Where a cross tube meets a leg of a drone's landing gear, two half shells clamp both. Design the half on the side below the plane through the two tube axes; the half above is given. The datum is the crossing of the axes.

- Leg and cross tube are both 35 mm across. The angle between the leg's upper part and the cross tube is 82 degrees.
- The cross tube ends 24 mm short of the crossing.
- On some legs the straight part ends 14 mm below the crossing, where a bend of 70 mm radius begins.
- Two M5 bolts pass through shells and tubes, square to the plane: 22 mm up the leg and 36 mm along the cross tube.
- In a hard landing the cross tube pulls with 215 N.
- Mud, crop chemicals, washing.
- Annual need: 4,000.

Each shell takes half the pull. Round a 5 mm bolt, with 4.5 mm of material outside the tube, that is 107 / (5 x 4.5) = 5 MPa, which glass-filled nylon bears easily. Nylon also won't corrode against metal tubes. At 4,000 a year it is injection moulded, and the half shell draws straight out at its split face.

The wall over the leg is 3.5 mm. The shell stops 0.4 mm short of the middle plane, so it grips the tubes before it can meet its partner. Flat bosses, about 10.5 mm across at the top, give the bolts a square seat 22 mm from that plane.

It reaches 33 mm up the leg but only 24 mm down, because of the bend. At 24 mm the tube has already moved aside by about 0.7 mm, so from 12 mm down the bore widens gradually, by nearly 1 mm. The branch is 45 mm long, 9 mm past its bolt.

The part in CadQuery (millimetres):

```python
"""Tee half B."""

import math
import cadquery as cq

CLEAR = {3: 3.4, 4: 4.5, 5: 5.5, 6: 6.6, 8: 8.4}  # clearance holes
SPLIT = 0.4
LEG_D = 35
LEG_SPLAY = 8
LEG_RAKE = 11
TEE_WALL = 3.5
TEE_L = (33, 24)
TEE_BRANCH = 45
TEE_BOLTS = (-22, 36)
TEE_DRAFT, TEE_FLARE = 4, (12, 1)  # of its ends; its lower mouth widens for the start of the leg's bend: from, by


def sin(angle):
    return math.sin(math.radians(angle))


def cos(angle):
    return math.cos(math.radians(angle))


def tan(angle):
    return math.tan(math.radians(angle))


def pins(places, d, z0, z1, draft=1):
    """A boss or cored hole at each place: d across at z0, narrowing toward z1."""
    height = abs(z1 - z0)
    shape = cq.Solid.makeCone(d / 2, d / 2 - height * tan(draft), height, cq.Vector(0, 0, z0), cq.Vector(0, 0, z1 - z0))
    return cq.Workplane("XY").pushPoints(places).eachpoint(lambda loc: shape.moved(loc))


LEG_X = cos(LEG_RAKE) * sin(LEG_SPLAY)
TEE_LEG = cq.Vector(LEG_X, math.sqrt(1 - LEG_X ** 2), 0)  # up the leg, in a tee
TEE_FLAT = LEG_D / 2 + TEE_WALL + 1
TEE_HOLES = [(TEE_LEG * -TEE_BOLTS[0]).toTuple()[:2], (TEE_BOLTS[1], 0)]


def tee_body(r):
    """A T of round bar, its three ends drafted."""
    body = (
        cq.Workplane(cq.Plane((0, 0, 0), (0, 0, 1), TEE_LEG))
        .circle(r)
        .extrude(TEE_L[0] + 4.5, both=True)
        .union(cq.Workplane("YZ").circle(r - 0.4).extrude(TEE_BRANCH + 9))
    )
    for along, reach in ((TEE_LEG, TEE_L[0]), (TEE_LEG * -1, TEE_L[1]), (cq.Vector(1, 0, 0), TEE_BRANCH)):
        end = cq.Plane(along * reach, (-along.y, along.x, 0), along - cq.Vector(0, 0, tan(TEE_DRAFT)))
        body = body.cut(cq.Workplane(end).rect(120, 120).extrude(30))
    return body


def make_tee_half_b(skin=False):
    """Two halves clamp a leg and a brace; their bolts pass through both tubes."""
    half = (
        tee_body(LEG_D / 2 + TEE_WALL)
        .union(pins(TEE_HOLES, 12, 0, -TEE_FLAT, 2))
        .cut(cq.Workplane("XY", origin=(0, 0, -SPLIT)).rect(200, 200).extrude(50))
    )
    if not skin:
        r, up, down = LEG_D / 2, TEE_L[0] + 1, -TEE_L[1] - 1
        leg_bore = (
            cq.Workplane(cq.Plane((0, 0, 0), (TEE_LEG.y, -TEE_LEG.x, 0), (0, 0, 1)))
            .polyline([(0, up), (r, up), (r, -TEE_FLARE[0]), (r + TEE_FLARE[1], down), (0, down)])
            .close()
            .revolve(360, (0, 0), (0, 1))
        )
        branch_bore = cq.Workplane("YZ").circle((LEG_D - 0.01) / 2).extrude(TEE_BRANCH + 1)
        half = (
            half.cut(leg_bore)
            .cut(branch_bore)
            .cut(pins(TEE_HOLES, CLEAR[5] + 0.3, -(LEG_D / 2 - 1), -TEE_FLAT))
        )
    return half


skin = False

result = make_tee_half_b(skin)
```
